Two of these locate a robot gripper on its adapter plate, so that it can be taken off and put back in the same place.
- Each sits half in the gripper and half in the adapter, in facing seats of 10 H7, each 2 mm deep. The gripper's seat has a 0.3 chamfer at its mouth.
- An M6 screw passes through the middle and clamps the two faces together. They must close fully.
- Side load: gripper and workpiece weigh up to 3.6 kg together. Under gravity and 10 m/s² that is about 70 N, and one sleeve may have to take all of it.
- Fitted and removed by hand; exposed to coolant.
- 1,000 a year.

The two seats give 4 mm of depth together. The sleeve is 3.8 long, so the faces always meet before it bottoms. Its outside is 9.97, which slides into an H7 seat by hand and still locates closely. The 6.3 bore clears the M6 screw, so the screw only clamps and the sleeve alone sets the position.

That leaves a wall of 1.8 mm. At least 1.8 mm of the sleeve stands in the gripper's seat, and its own chamfer and the one at the seat's mouth leave 1.2 mm of that to bear. With 70 N the pressure is 70 / (10 × 1.2), about 6 MPa, which is slight even for an aluminium seat. Both outer edges have 0.3 chamfers to find the seats. I turn it from stainless 303, which cuts freely and needs no coating that would alter the fit.

The model, in build123d:

```python
"""Mounting sleeve."""

import math
from build123d import *

DRILL_POINT = 140
LEAD = 0.3  # lead-in chamfer
PLAY = 0.03  # running and locating fits, taken off the shaft
MOUNT_M = 6
MOUNT_SLEEVE_D, SLEEVE_SEAT = 10, 2
SLEEVE_L = 2 * SLEEVE_SEAT - 0.2
Z = Vector(0, 0, 1)
FOOT = (Align.CENTER, Align.CENTER, Align.MIN)


def point_length(d):
    return d / 2 / math.tan(math.radians(DRILL_POINT / 2))


def hole(at, way, d, depth, start=0, lead=0, pointed=False):
    """A round hole from start to depth, with a lead-in, and a flat floor or a drill's point."""
    mouth = Plane(at, z_dir=way)
    with Locations(mouth.offset(start)):
        Cylinder(d / 2, depth - start, align=FOOT, mode=Mode.SUBTRACT)
        if lead:
            Cone(d / 2 + lead, d / 2, lead, align=FOOT, mode=Mode.SUBTRACT)
    if pointed:
        with Locations(mouth.offset(depth)):
            Cone(d / 2, 0, point_length(d), align=FOOT, mode=Mode.SUBTRACT)


def disc(d, z0, z1):
    with Locations((0, 0, z0)):
        Cylinder(d / 2, z1 - z0, align=FOOT)


def rims(part, d, *heights):
    """The round edges of diameter d at these heights."""
    return [e for e in part.edges().filter_by(GeomType.CIRCLE)
            if abs(2 * e.radius - d) < 0.001 and any(abs(e.arc_center.Z - z) < 0.001 for z in heights)]


def sleeve_bore(m):
    return m + 0.3


d = MOUNT_SLEEVE_D - PLAY
m = MOUNT_M

with BuildPart() as sleeve:
    disc(d, 0, SLEEVE_L)
    chamfer(rims(sleeve, d, 0, SLEEVE_L), LEAD)
    hole((0, 0, 0), Z, sleeve_bore(m), SLEEVE_L)

result = sleeve.part
```
